- Job: a fixed tube that leads cables up through a robot's base gearbox and keeps the grease away from them.
- Datum: the gearbox's fixed output face, with the tube rising from it.
- Seat in that face: recess 84 across and 3 deep, then a 60 mm bore for 9 mm more. Four M4 threads on a 72 circle.
- A hollow shaft with a 63 mm bore spins round the tube at up to 1,470 rpm, as far as 132 mm up.
- A rotary seal for a 60 mm shaft turns round the tube at up to 39 rpm. Its lip touches 137 mm up. The tube is pushed through this seal at assembly.
- Inside pass cables in a bundle 46 across, which twist. A rubber bush that holds them begins 149 mm up.
- Grease outside, dry inside.
- 300 a year.

The tube is a bearing surface for a seal, a grease wall and a cable guide at once. C45 steel tube, turned, hardened where the lip runs, and then ground there and in the seat, does all three. Soft C45 has only about 200 HB, and a rotary seal's lip wants at least 45 HRC, so the band from 130 mm up to the taper is induction-hardened to at least 50 HRC, 1 mm deep, before it is ground. The wall is 4 mm thick there, so its inner part stays tough.

It is 60 mm outside and 52 inside. That leaves 1.5 mm to the spinning shaft and 3 mm round the cables. A 3 mm collar fills the recess and takes the four screws. Just above it, inside the 60 mm bore, a groove holds an O-ring with a 2 mm cord, so no grease creeps down past the seat.

The tube is 146 mm long and ends 3 mm below the bush. Its top tapers at 20° to 55.7 mm, so the seal's lip slides on without folding. The taper starts about 3 mm above the running lip. The bore's lower mouth is bevelled by 1.5 mm for the cables.

CAD program (CadQuery, mm):

```python
"""J1 liner."""

import math
import cadquery as cq

PLAY = 0.03  # off the shaft, in a pilot or a bonded seat
CLEARANCE = {3: 3.4, 4: 4.5, 5: 5.5, 6: 6.6, 8: 9, 10: 11, 12: 13.5}
J1_INPUT_COLLAR = 84  # recess in the output for the liner
COLLAR_T = 3
CORD = 2
J1_LINER = (60, 52, 146)  # outside, bore, length; induction-hardened to at least 50 HRC from 130 up to the taper, then ground
J1_LINER_TIP = 55.7
SEAL_RAMP = 20
LINER_PCD = 72


def blank(outside, bore):
    """A turned piece from its outside and its bore, both listed with z rising."""
    return cq.Workplane("XZ").polyline([*outside, *bore[::-1]]).close().revolve(360, (0, 0), (0, 1))


LINER_GROOVE_Z = COLLAR_T + 4.5  # the liner is a wall of the grease chamber, and has an O-ring here


def j1_liner_profile():
    outer, inner, length, rim = (J1_LINER[0] - PLAY) / 2, J1_LINER[1] / 2, J1_LINER[2], J1_INPUT_COLLAR / 2 - 0.1
    nose = J1_LINER_TIP / 2
    ramp = (outer - nose) / math.tan(math.radians(SEAL_RAMP))
    seal = groove(outer, LINER_GROOVE_Z, CORD)
    return ([(rim, 0), (rim, COLLAR_T - 0.5), (rim - 0.5, COLLAR_T), (outer, COLLAR_T), *seal, (outer, length - ramp), (nose, length)],
            [(inner + 1.5, 0), (inner, 1.5), (inner, length - 0.5), (inner + 0.5, length)])


def groove(r, z, cord):
    """Corners of an O-ring's groove in a spigot, with z rising; it squeezes the cord by a fifth."""
    floor, half = r - 0.8 * cord, 0.65 * cord
    return [(r, z - half), (floor, z - half), (floor, z + half), (r, z + half)]


liner_holes = (
    cq.Workplane("XY")
    .polarArray(LINER_PCD / 2, 45, 360, 4)
    .circle(CLEARANCE[4] / 2)
    .extrude(COLLAR_T + 0.5)
)
liner = blank(*j1_liner_profile()).cut(liner_holes)

result = liner
```
